- Four a year: front and rear member of a field rover's upper frame.
- It stands between two side rails of 20 x 20 mm slotted profile, whose inner faces are 290 mm apart.
- One M5 screw comes through each rail on the bar's centre line and reaches 10 mm past the rail's inner face.
- Datum for the rest: middle of the bar.
- A deck hangs from its underside by M5 screws at x = ±70, and keeps the frame square.
- At the front, two uprights bolt to its outer face at x = ±120, each with a bracket on the top face.
- Users move sensors and brackets along it between trials.
- Outdoors, in dust and dew.

Things have to bolt to three faces and be moved later, so I use the same 20 x 20 slotted 6063 profile as the rails. Slot nuts then take the deck, the uprights and whatever comes next, and the bar needs no cross holes at all.

It is sawn to 290 mm, square at both ends, because the end faces set the distance between the rails. The profile's core hole is 4.2 mm, the tapping size for M5, so both ends are simply tapped. The thread is 13 mm deep for a screw that enters by 10. One screw an end would let the frame lozenge, but the deck below holds it square. The profile comes anodised against the weather.

CAD program (CadQuery, mm):

```python
"""Cross bar. It runs along z, with the origin in the middle of one end face; the brief's x is z - 145."""

import math
import cadquery as cq

CORE = {2: 1.6, 2.5: 2.05, 3: 2.5, 4: 3.3, 5: 4.2, 8: 6.8}
PROFILE, SLOT_W, SLOT_LIP, SLOT_ROOM, SLOT_DEEP, PROFILE_R, PROFILE_WEB = 20, 6.2, 1.5, 12, 6.1, 1.5, 1.5
FRAME_W = 330
CROSS_L = FRAME_W - 2 * PROFILE


def profile_bar(length):
    half, flank = PROFILE / 2, SLOT_ROOM / 2 + PROFILE_WEB / math.sqrt(2)
    slot = [(SLOT_W / 2, half), (SLOT_W / 2, half - SLOT_LIP), (SLOT_ROOM / 2, half - SLOT_LIP), (SLOT_ROOM / 2, flank), (SLOT_ROOM / 2 - flank + half - SLOT_DEEP, half - SLOT_DEEP)]
    body = cq.Workplane("XY").rect(PROFILE, PROFILE).extrude(length).edges("|Z").fillet(PROFILE_R)
    groove = cq.Workplane("XY").polyline([(-x, y) for x, y in slot] + slot[::-1]).close().extrude(length)
    for i in range(4):
        body = body.cut(groove.rotate((0, 0, 0), (0, 0, 1), 90 * i))
    core = cq.Workplane("XY").circle(CORE[5] / 2).extrude(length)
    return body.cut(core)


CROSS_THREAD = 13
length = CROSS_L
tapped = CROSS_THREAD

bar = profile_bar(length)
for z in (0, length - tapped):
    bar = bar.cut(cq.Workplane("XY", origin=(0, 0, z)).circle(5 / 2).extrude(tapped))

result = bar
```
